- This piece joins a robot's hip yaw drive to the thigh below it, and closes the drive's drum.
- Measured down from the drum's end face, on its axis.
- Drum: 121 mm outside, 106 bore, eight M4 threads on a 113 circle, the first 22.5° from the fore-and-aft line. The driver inside needs 6 mm of room below the face.
- Thigh: two shells that clamp from the sides. Their top lies at 11 mm. Between them is a pocket 84.2 mm long fore and aft, 24 thick and 20.3 deep. Three M8 screws cross it at 22 mm, on the axis and 32 mm before and behind.
- A 6.4 mm cable with its plugs leaves downward on the outer side, 39 mm from the axis. The outer shell is notched for it, and there reaches 29 mm from the axis.
- Peak loads: 320 N m fore and aft, 180 N m sideways, 180 N m of twist, 1.8 kN along the axis.
- Four are needed each year.

The shells clamp from both sides, so the natural shape is a lid with a tenon under it, milled from one block of 7075.

The tenon is 84 × 24 mm and 20 deep. Sideways, 180 N m on that section gives 180,000 / 8,064 = 22 MPa; the 5 mm floor above it is stressed more, and has to be load-tested. Fore and aft, 320 N m puts 5 kN on each outer screw. Two faces at a friction of 0.15 then need 17 kN of clamping, which a class 12.9 M8 can give. The holes are 8.1 mm, so any slip would be small.

A 3 mm spigot centres the lid in the drum. The inside is hollowed to 98 mm across, down to a 5 mm floor that carries the tenon. The M4 heads sit in slots open to the rim. Beside the tenon, a 20 × 27.5 mm window lets the cable and its plugs through. Once the outer shell is on, 18.5 mm of the 27.5 stays open for the cable.

The model, in build123d:

```python
"""Thigh top. Closes the yaw drum; its tenon is bolted between the thigh's halves. The cable leaves on the outer side, +y.
x runs fore and aft, and z up from the drive's output face; the drum's end face lies at z = -87."""

import math
from build123d import *

YAW_FACE = 92
THIGH = 425
KNEE_LINK = 136
LEAD_IN = 0.4
SLIP = 0.04
CLEAR = {3: 3.4, 4: 4.5, 5: 5.5, 6: 6.6, 8: 9}


def polar(radius, angle, centre=(0, 0)):
    return (centre[0] + radius * math.cos(math.radians(angle)), centre[1] + radius * math.sin(math.radians(angle)))


def circle_of(d, count, start=0, centre=(0, 0)):
    return [polar(d / 2, start + k * 360 / count, centre) for k in range(count)]


def both(x, y):
    return [(x, y), (-x, y)]


RIM_SCREWS = circle_of(113, 8, 22.5)
MAIN_D = 106
DRUM_D = 121
Z_DRUM_END = -87
SPIGOT_H = 3
LID_T, LID_ROOM_D, LID_FLOOR, LID_SINK = 11, 98, 3, 4.5  # the pieces that close a drum
Z_LID = Z_DRUM_END - LID_T
THIGH_TOP = THIGH - KNEE_LINK - YAW_FACE + Z_LID
TENON = (84, 20, 24)
TENON_FLOOR = 5
TENON_BOLTS = both(32, THIGH_TOP - 11) + [(0, THIGH_TOP - 11)]
CUT = Mode.SUBTRACT
DOWN = (Align.CENTER, Align.CENTER, Align.MAX)


def chamfered(section):
    """The corners (radius, z) of a section, with its chamfers."""
    points, out = [Vector(d / 2, z) for d, z, *_ in section], []
    for k, (_, _, *size) in enumerate(section):
        here = points[k]
        out += [here + (other - here).normalized() * size[0] for other in (points[k - 1], points[(k + 1) % len(points)])] if size else [here]
    return [(p.X, p.Y) for p in out]


def polygon(points, radius=0):
    with BuildSketch() as sketch:
        with BuildLine():
            Polyline(*points, close=True)
        make_face()
        if radius:
            fillet(sketch.vertices(), radius)
    return sketch.sketch


def half_section(section):
    return Plane.XZ * polygon(chamfered(section))


def outline(circles, grow=0):
    """Arcs round the circles, joined by their common tangents."""
    circles = [(Vector(x, y), r + grow) for x, y, r in circles]
    pairs = list(zip(circles, circles[1:] + circles[:1]))
    normals = [math.degrees(math.atan2((b - a).Y, (b - a).X) - math.acos((ra - rb) / (b - a).length)) for (a, ra), (b, rb) in pairs]
    with BuildSketch() as sketch:
        with BuildLine():
            for k, ((a, ra), (b, rb)) in enumerate(pairs):
                sweep_angle = (normals[k] - normals[k - 1]) % 360 - 360 * (ra < 0)
                ThreePointArc(*[a + Vector(polar(ra, normals[k - 1] + sweep_angle * t)) for t in (0, 0.5, 1)])
                Line(a + Vector(polar(ra, normals[k])), b + Vector(polar(rb, normals[k])))
        make_face()
    return sketch.sketch


def discs(d, points=((0, 0),), bore=0):
    with BuildSketch() as sketch:
        with Locations(*points):
            Circle(d / 2)
            if bore:
                Circle(bore / 2, mode=CUT)
    return sketch.sketch


def box(x0, x1, y0, y1, radius=0):
    return polygon([(x0, y0), (x1, y0), (x1, y1), (x0, y1)], radius)


def slot(a, b, width):
    return outline([(*a, width / 2), (*b, width / 2)])


def pad(sketch, start, end, mode=Mode.ADD, plane=Plane.XY):
    """Extrudes a sketch between two heights above a plane."""
    extrude(plane.offset(min(start, end)) * sketch, abs(end - start), dir=plane.z_dir, mode=mode)


def above(z, plane=Plane.XY):
    """A face that looks along the plane's normal; its holes and screws go in against it."""
    return lambda points: [plane.location * Pos(x, y, z) for x, y in points]


def below(z, plane=Plane.XY):
    return lambda points: [plane.location * Pos(x, y, z) * Rot(X=180) for x, y in points]


def holes(places, d, depth, lead_in=0):
    with Locations(*places):
        Cylinder(d / 2, depth, align=DOWN, mode=CUT)
        if lead_in:
            Cone(d / 2 - 0.1, d / 2 + lead_in, lead_in + 0.1, align=DOWN, mode=CUT)


def drum_lid(floor=LID_FLOOR):
    """The spigot, room and screw holes of each piece that closes a drum."""
    revolve(half_section([(0, Z_DRUM_END + SPIGOT_H), (MAIN_D - 2 * SLIP, Z_DRUM_END + SPIGOT_H, LEAD_IN), (MAIN_D - 2 * SLIP, Z_DRUM_END), (0, Z_DRUM_END)]), Axis.Z)
    pad(discs(LID_ROOM_D), Z_DRUM_END + SPIGOT_H, Z_LID + floor, CUT)
    holes(below(Z_LID)(RIM_SCREWS), CLEAR[4], LID_T)
    for x, y in RIM_SCREWS:
        pad(slot((x, y), (1.1 * x, 1.1 * y), 10.4), Z_LID, Z_LID + LID_SINK, CUT)


length, depth, thick = TENON
with BuildPart() as top:
    pad(discs(DRUM_D), Z_DRUM_END, Z_LID)
    drum_lid(TENON_FLOOR)
    pad(box(-length / 2, length / 2, Z_LID - depth, Z_LID + 7, 6), -thick / 2, thick / 2, plane=Plane.XZ)
    pad(discs(LID_ROOM_D), Z_DRUM_END, Z_LID + TENON_FLOOR, CUT)
    holes(above(thick / 2, Plane.XZ)([(x, Z_LID - THIGH_TOP + y) for x, y in TENON_BOLTS]), 8.1, thick)
    pad(box(-10, 10, 20, 47.5, 5.5), Z_LID, Z_LID + TENON_FLOOR, CUT)

result = top.part
```
